- Middle plate of a small diaphragm air pump: joins the space over the diaphragm to two rubber flap valves.
- Datum: diaphragm axis and clamping plane; x toward the motor, y across, z up, in mm.
- Diaphragm: free inside radius 7, rises to z 0.5; its rim seals here, to radius 8.6.
- Bracket below: 22 square, pilot holes at x ±8, y ±8 for 2.2 tapping screws, which come down through head and plate. Its tab stands at x 1.5 to 4.5, y 9.8 to 10.9, up to z 5.5.
- Flap sheet above: 16 × 12 × 0.8, corner radii 3 at −y and 1 at +y. Flaps at x ±3.5 are 2.8 wide, from root y −2.5 to tip y 3.9. The inlet, at −x, opens downward; the other upward.
- Pump head on top: flat but for a room 0.9 deep over the outlet flap; 0.18 beads press into the sheet.
- Housing ribs 22.2 apart along x.
- Up to 0.3 bar, 72 strokes a second, 10 to 40 °C.
- 20,000 a year.

Air left in the chamber at the end of a stroke only expands and shrinks again, which costs pressure. The ceiling is therefore just 0.9 mm above the clamping plane, 0.4 mm clear of the diaphragm at its highest.

The plate is injection moulded in ABS, 22 mm square and 3.5 mm thick. Its flat underside closes on the diaphragm's rim.

In the top is a recess 0.8 mm deep for the flap sheet, 0.25 mm larger all round, so rubber displaced by the beads has somewhere to go. Its unequal corners stop the sheet from going in turned round, which would put the flaps' roots over the ports.

Under the inlet flap a slot 4.4 mm wide goes through to the chamber and gives the flap 0.8 mm a side to swing down. Under the outlet flap there is only a 1.2 mm port, which the flap covers with 0.8 mm of lap. A notch clears the bracket's tab by at least 0.15 mm.

The part in FreeCAD (millimetres):

```python
"""Pump chamber. Here z counts from the motor shaft's axis, so the clamping plane lies at z 16.5."""

import FreeCAD as App
import Part
from FreeCAD import Vector
from math import radians, tan

DRAFT = 0.6
LEAN = tan(radians(DRAFT))
CLEAR = 2.4
AIR_R = 0.6
THROW = 0.5
PUMP_W = 22
PUMP_PITCH = 16
CHAMBER_R = 7
CHAMBER_Z = 16.5
FLAP_Z = 19.2
JOINT_Z = 20
TOP_Z = 23
INLET, OUTLET, SHEET, SHEET_T = (-3.5, 2.5), (3.5, 2.5), (16, 12, 3, 1), JOINT_Z - FLAP_Z  # unlike corners key the sheet
FLAP_ROOM = 4.4
UP = Vector(0, 0, 1)


def pin(radius, start, way, length, lean=0):
    """A round pin that grows by lean along its way."""
    if lean:
        return Part.makeCone(radius, radius + lean * length, length, start, way)
    return Part.makeCylinder(radius, length, start, way)


def drafted(x0, x1, y0, y1, z0, z1, lean=LEAN):
    """A block with these sizes at z0 that grows toward z1."""
    wires = []
    for z, g in ((z0, 0), (z1, lean * abs(z1 - z0))):
        corners = [(x0 - g, y0 - g), (x1 + g, y0 - g), (x1 + g, y1 + g), (x0 - g, y1 + g), (x0 - g, y0 - g)]
        wires.append(Part.makePolygon([Vector(x, y, z) for x, y in corners]))
    return Part.makeLoft(wires, True, True)


def rounded_rectangle(long, wide, front, back, z):
    """A centred outline with corner radius front at -y and back at +y."""
    x, y = long / 2, wide / 2
    return Part.Wire([
        Part.makeLine(Vector(-x + front, -y, z), Vector(x - front, -y, z)),
        Part.makeCircle(front, Vector(x - front, -y + front, z), UP, 270, 360),
        Part.makeLine(Vector(x, -y + front, z), Vector(x, y - back, z)),
        Part.makeCircle(back, Vector(x - back, y - back, z), UP, 0, 90),
        Part.makeLine(Vector(x - back, y, z), Vector(-x + back, y, z)),
        Part.makeCircle(back, Vector(-x + back, y - back, z), UP, 90, 180),
        Part.makeLine(Vector(-x, y - back, z), Vector(-x, -y + front, z)),
        Part.makeCircle(front, Vector(-x + front, -y + front, z), UP, 180, 270),
    ])


def pump_plate(z0, z1):
    """A plate of the pump's stack, about the diaphragm's axis."""
    g = LEAN * (z1 - z0)
    bottom = rounded_rectangle(PUMP_W, PUMP_W, 3, 3, z0)
    top = rounded_rectangle(PUMP_W - 2 * g, PUMP_W - 2 * g, 3 - g, 3 - g, z1)
    return Part.makeLoft([bottom, top], True, True)


PUMP_SCREWS = [(x * PUMP_PITCH / 2, y * PUMP_PITCH / 2) for x in (-1, 1) for y in (-1, 1)]


def pump_key(gap, lean=LEAN):
    """A tab of the bracket that narrows upward by lean; chamber and head go over it only one way."""
    edge = PUMP_W / 2 - 0.15
    return drafted(1.5 - gap, 4.5 + gap, edge - 1 - gap, edge + 5 * gap, TOP_Z - 1 + 10 * gap, CHAMBER_Z - 0.5, lean)


def flap_room(port, z0, z1, wide=FLAP_ROOM):
    x, y = port
    r = wide / 2
    outline = Part.Wire([
        Part.makeLine(Vector(x + r, -y, z0), Vector(x + r, y, z0)),
        Part.makeCircle(r, Vector(x, y, z0), UP, 0, 180),
        Part.makeLine(Vector(x - r, y, z0), Vector(x - r, -y, z0)),
        Part.makeCircle(r, Vector(x, -y, z0), UP, 180, 360),
    ])
    return Part.Face(outline).extrude(Vector(0, 0, z1 - z0))


def flap_blank(gap):
    long, wide, large, small = SHEET
    outline = rounded_rectangle(long + 2 * gap, wide + 2 * gap, large + gap, small + gap, FLAP_Z)
    return Part.Face(outline).extrude(Vector(0, 0, SHEET_T))


chamber = pump_plate(CHAMBER_Z, JOINT_Z)
for room in (
    pin(CHAMBER_R, Vector(0, 0, CHAMBER_Z), UP, THROW + 0.4, -0.1),
    flap_room(INLET, CHAMBER_Z, FLAP_Z),
    flap_blank(0.25),
    pump_key(0.3, -LEAN),
):
    chamber = chamber.cut(room)
for (x, y), r in ((OUTLET, AIR_R), *((p, CLEAR / 2) for p in PUMP_SCREWS)):
    chamber = chamber.cut(pin(r, Vector(x, y, 0), UP, JOINT_Z))

result = chamber.removeSplitter()
Part.show(result)
```
